What's wanted is a nut that clamps a valve's bonnet to its body through a metal gasket. Take the body neck's top face as datum.

The neck has an M23 x 1 thread from datum to -8.2 mm, and the body's square shoulder is at -9.8 mm. The bonnet's flange is 21.7 mm across, from +0.5 to +3.5 mm, with a small tool radius where it meets the 19.05 mm threaded barrel above. The nut presses on the flange's upper side and must not turn it. It is tightened to 54 N m, which gives 14 to 27 kN depending on grease.

A panel rests on the nut's top, which should stay below +10 mm. On two sides, line nuts slide in to 13.1 mm from the axis; their ends reach up to -7.2 mm. Neck and bonnet are stainless; service is damp. We stock metric hexagon bar. Yearly: 5,000.

This is a strong, thin-walled nut in damp service, so it is turned from cold-drawn 25 mm hexagon bar in 316. The thread and the shoulder's underside are greased, because stainless on stainless would gall at 54 N m, and a dry shoulder could turn the flange. The gasket stays dry, so that it holds the bonnet still.

The thread is 9 mm long. About 7 mm engages the neck, and 1 mm is left above it, so the nut cannot run out of thread before the gasket is tight.  The hexagon less the 23 mm thread is 126 mm², so 27 kN gives 215 MPa, against 310 MPa yield for cold-drawn bar. Annealed bar may yield at 205 MPa, so it won't do.

The shoulder is 3.5 mm thick with a 19.2 mm hole over the bonnet's barrel. Its inner edge is broken by 0.1 mm to clear the tool radius, so it bears flat on the flange.

The lowest 2.5 mm is a round 24.8 mm collar. Hexagon corners there would reach 14.1 mm from the axis and catch a line nut slid in to 13.1 mm.

The part in build123d (millimetres):

```python
"""Union nut. Z = 0 is its lower end, 8 mm below the neck's top face; Z points up to the bonnet."""

from math import radians, tan
from build123d import *

NECK_D = 23
SLOPE = tan(radians(30))  # of the hexagon's chamfers
BREAK = 0.3  # broken edges
UNION_AF = 25
UNION_FACE = 25.5
UNION_CORNERS = 28.3
UNION_H = 15
UNION_COLLAR_D, UNION_COLLAR_H, UNION_HOLE = 24.8, 2.5, 19.2
UNION_SHOULDER, UNION_CORE, UNION_THREAD_L, UNION_MOUTH = 3.5, 21.9, 9, 23.3
UNION_BREAK = 0.1  # clears the tool's radius at the bonnet's flange


def half(*steps):
    """Half section of a round piece, from (diameter, height) corners."""
    return Polygon(*[(d / 2, z) for d, z in steps], align=None)


def corners_at(sketch, *steps):
    """The vertices of a half section at these (diameter, height) corners."""
    return [sketch.vertices().sort_by_distance((d / 2, z, 0))[0] for d, z in steps]


def hexagon_outline(af, across, z0, z1):
    """The turned outline of a hexagon: 30 degree chamfers from the flats out to the corners."""
    drop = (across - af) / 2 * SLOPE
    return [(af, z0), (across, z0 + drop), (across, z1 - drop), (af, z1)]


ceiling = UNION_H - UNION_SHOULDER
with BuildPart() as nut:
    with BuildSketch():
        RegularPolygon(UNION_AF / 2, 6, major_radius=False)
    extrude(amount=UNION_H)
    with BuildSketch(Plane.XZ) as section:
        half((UNION_MOUTH, 0), (UNION_COLLAR_D, 0), (UNION_COLLAR_D, UNION_COLLAR_H), *hexagon_outline(UNION_FACE, UNION_CORNERS, UNION_COLLAR_H, UNION_H),
             (UNION_HOLE, UNION_H), (UNION_HOLE, ceiling), (UNION_CORE, ceiling), (UNION_CORE, UNION_THREAD_L),
             (NECK_D, UNION_THREAD_L), (NECK_D, (UNION_MOUTH - NECK_D) / 2))
        chamfer(corners_at(section, (UNION_COLLAR_D, 0)), BREAK)
        chamfer(corners_at(section, (UNION_HOLE, ceiling)), UNION_BREAK)
    revolve(axis=Axis.Z, mode=Mode.INTERSECT)

result = nut.part
```
